- Job: hold a cable bundle inside a robot's base, so that the twist of the turning first axis (±170°) never reaches the sockets in the rear panel.
- Panel: upright, 3 mm thick, with two 4.5 mm holes one above the other, 18 mm apart. M4 x 8 screws come through from outside. The lower hole is the datum.
- Bundle: up to 18 mm thick, running straight inward from the panel, its axis 49 mm above the datum. It is to be gripped twice, 72 and 84 mm in from the panel's inner face, with 4 mm wide cable ties.
- Load: allow a 50 N pull in any direction at the outer tie.
- A second bundle passes 28 mm to one side.
- Dry, closed room; 800 a year.

The bundle runs square to the panel, so the clamp is an angle: a foot on the panel and a tongue under the cable. It is laser cut from 4 mm S235 and bent once, at 4 mm inner radius.

The foot is tapped M4 right through. The screws end only 1 mm behind it, too short for nuts, and 4 mm gives nearly six turns of thread. The upper hole lies 14 mm from the bend line, so bending leaves the thread alone.

The tongue reaches 90 mm in, just past the outer tie. It is 14 mm wide, narrower than the 18 mm bundle, so each tie pulls the cable down onto it; that width also leaves the second bundle its way. With 50 N at 84 mm the bending stress beside the upper hole, where 10 mm of width remain, is 4200 / 27 = 156 MPa, two thirds of yield. A sideways pull twists the same section, with 4200 / 41 = 102 MPa of shear, three quarters of what it bears. Tumbling takes the burrs off before zinc plating, as the ties bend round the long edges and the cable runs out over the end.

The model, in FreeCAD:

```python
"""Base clamp. Its foot stands on the panel's inner face, z = 0, with the lower hole at the origin; y is up, and z leads inward."""

import math
import FreeCAD as App
import Part
from FreeCAD import Vector

ORIGIN = (0, 0)


def polar(radius, angle, centre=ORIGIN):
    return centre[0] + radius * math.cos(math.radians(angle)), centre[1] + radius * math.sin(math.radians(angle))


TONGUE = 14
CLAMP_THICK = 4
BASE_CLAMP_HOLES = [ORIGIN, (0, 18)]  # the holes of one clamp


def point(y, z):
    return Vector(-TONGUE / 2, y, z)


# inside the panel: it takes the twist of the first axis off the sockets
bend = (32, 2 * CLAMP_THICK)
inner, outer = CLAMP_THICK, 2 * CLAMP_THICK  # bend radii
foot_end, top = -8, 90
back = bend[0] + outer
front = bend[0] + inner

profile = Part.Wire([
    Part.LineSegment(point(foot_end, 0), point(bend[0], 0)).toShape(),
    Part.Arc(point(bend[0], 0), point(*polar(outer, -45, bend)), point(back, bend[1])).toShape(),
    Part.LineSegment(point(back, bend[1]), point(back, top)).toShape(),
    Part.LineSegment(point(back, top), point(front, top)).toShape(),
    Part.LineSegment(point(front, top), point(front, bend[1])).toShape(),
    Part.Arc(point(front, bend[1]), point(*polar(inner, -45, bend)), point(bend[0], CLAMP_THICK)).toShape(),
    Part.LineSegment(point(bend[0], CLAMP_THICK), point(foot_end, CLAMP_THICK)).toShape(),
    Part.LineSegment(point(foot_end, CLAMP_THICK), point(foot_end, 0)).toShape(),
])
clamp = Part.Face(profile).extrude(Vector(TONGUE, 0, 0))

# the corners at both free ends
corners = [
    e for e in clamp.Edges
    if abs(abs(e.CenterOfMass.x) - TONGUE / 2) < 1e-4
    and (abs(e.CenterOfMass.y - foot_end) < 1e-4 or abs(e.CenterOfMass.z - top) < 1e-4)
]
clamp = clamp.makeFillet(3, corners)

for x, y in BASE_CLAMP_HOLES:
    clamp = clamp.cut(Part.makeCylinder(4 / 2, CLAMP_THICK + 2, Vector(x, y, -1)))

result = clamp
Part.show(result)
```
